Twelve thousand a year of a small end fitting, four per machine. It joins a threaded eye bolt to the end of a tubular brace on a 3D printer's frame.

The tube is aluminium, 16 mm outside, and its end is reamed to 14.00 mm for a depth of 16 mm. The eye bolt has an M6 thread on the tube's axis. Measured from the tube's end, its tip reaches 9 mm into the tube at the lower end of the brace and 16 mm at the upper. Turning the bolt sets the brace's length, and an M6 thin nut, 10 mm across flats, then locks it against the fitting.

The brace carries up to 84 N in pull and push, and the fitting must never work loose. It stays in view, so its outside should continue the tube's. Indoor use.

The upper bolt goes deeper than the lower one, and one fitting should serve both, so the M6 thread runs right through. The plug is 16 mm long in all. The shallower bolt still has 11 mm of thread in it.

It is turned and tapped from 6061-T6 bar in one chucking, which suits the number. The shank is 14.05 mm across and 14 mm long, with a tapered nose to start the press. The head is 2 mm thick and 16 mm across, flush with the tube. It stops the plug at the tube's end and gives the lock nut a flat face.

The 0.05 mm of grip stretches the tube's 1 mm wall to about its yield, so the pressure is near 30 MPa. Over some 550 mm², with a friction of 0.15, it holds about 2.5 kN against the 84 N needed. No glue or pin is required.

The part in CadQuery (millimetres):

```python
"""Brace plug."""

import cadquery as cq

BRACE_D = 16

PLUG_HEAD, PLUG_SHANK, PLUG_SEAT = 2, 14, 14
BRACE_PLUG_R = PLUG_SEAT / 2 + 0.025
BRACE_PLUG = [(BRACE_PLUG_R - 0.6, -PLUG_SHANK), (BRACE_PLUG_R, 1.5 - PLUG_SHANK), (BRACE_PLUG_R, 0), (BRACE_D / 2, 0), (BRACE_D / 2, PLUG_HEAD - 0.5), (BRACE_D / 2 - 0.5, PLUG_HEAD)]

# The half section (radius, z) starts at the bore
plug = (
    cq.Workplane("XZ")
    .polyline([(6 / 2, -PLUG_SHANK), *BRACE_PLUG, (6 / 2, PLUG_HEAD)])
    .close()
    .revolve(360, (0, 0), (0, 1))
)

result = plug
```
